This part joins two vacuum flanges of different size. It centres them, carries a rubber O-ring between their flat faces and limits how far the O-ring is squeezed. Datum: the common axis and the mid-plane of the O-ring.

- Flange above: recess 26.2 mm diameter, 2.5 mm deep. Flange below: recess 22.2 mm, 2.5 mm deep.
- Flange axes within 0.4 mm of each other.
- O-ring: 28 mm bore, 5 mm cord when free. Fitted, it is stretched 1 to 5% and its cord is about 4.94 mm. It must stay on when the joint is opened.
- Nominal squeeze 18 to 26% with the flanges fully closed.
- Axial load up to 3.1 kN from clamp and vacuum.
- Straight passage at least 18 mm wide.
- Vacuum to 1e-7 mbar, -20 to 80 °C; air, inert gases and oil vapour.
- 10,000 a year, for at most 1.25 dollars each.

Two collars, a stop and a seat have to share one axis, so I turn the part complete in one chucking. Aluminium 6061-T6 cuts fast, which serves the cost, and it stays bare because an anodised skin would hold water.

- **Collars:** 26 and 22 mm, +0/-0.1. Worst offset is 0.15 mm at each flange, 0.30 mm in all. They are 2.05 mm high, 0.45 mm short of the recess floors.
- **Web:** 3.9 mm thick, so it stops the flanges at (4.94 - 3.9) / 4.94 = 21% squeeze. Between the upper recess and the seat root it has 112 mm²: 3,100 / 112 = 28 MPa, far below yield.
- **Seat:** root 28.8 mm, for 2.9% stretch, in a 30 mm rim. Its 2.5 mm radius cradles the cord between two narrow lands.
- **Bore:** 20 mm, which leaves 1.0 mm of wall in the small collar.

Chamfers of 0.2 mm lead the collars in.

CAD program (CadQuery, mm):

```python
"""Carrier ring. Axis along z, origin in the middle of the web, large collar upward."""

import cadquery as cq

HEIGHT = 8
BORE_D = 20
LARGE_COLLAR_D = 26  # enters the 26.2 x 2.5 recess of a KF25 flange, ISO 2861
SMALL_COLLAR_D = 22  # enters the 22.2 x 2.5 recess of a KF20 flange, DIN 28403
WEB_D = 30
WEB_T = 3.9  # ISO 2861: stops the flanges at 21% squeeze of the stretched cord
SEAT_ROOT_D = 28.8  # stretches the O-ring by 3%, so that it grips
SEAT_R = 2.5  # cradles the cord between two flat lands
LEAD_IN = 0.2  # chamfer that guides each collar into its recess
EDGE_BREAK = 0.1
FOOT_R = 0.1  # at the foot of each collar, within the play of the recess
HALF_HEIGHT = HEIGHT / 2

# Web, whose sides stop the flanges
ring = cq.Workplane("XY").cylinder(WEB_T, WEB_D / 2).edges("%CIRCLE").chamfer(EDGE_BREAK)

# Centering collars
large_collar = cq.Workplane("XY").circle(LARGE_COLLAR_D / 2).extrude(HALF_HEIGHT)
small_collar = cq.Workplane("XY").circle(SMALL_COLLAR_D / 2).extrude(-HALF_HEIGHT)
ring = ring.union(large_collar).union(small_collar)
ring = ring.faces("<Z or >Z").edges().chamfer(LEAD_IN)
ring = (
    ring.edges("%CIRCLE")
    .filter(lambda e: e.radius() < SEAT_ROOT_D / 2 and abs(e.Center().z) < HALF_HEIGHT / 2)
    .fillet(FOOT_R)
)

# Seat for the O-ring
seat = (
    cq.Workplane("XZ")
    .moveTo(SEAT_ROOT_D / 2 + SEAT_R, 0)
    .circle(SEAT_R)
    .revolve(360, (0, 0), (0, 1))
)
ring = ring.cut(seat)

# Gas passage
ring = ring.faces(">Z").workplane(origin=(0, 0, 0)).hole(BORE_D)
ring = ring.faces("<Z or >Z").edges(cq.selectors.RadiusNthSelector(0)).chamfer(EDGE_BREAK)

result = ring
```
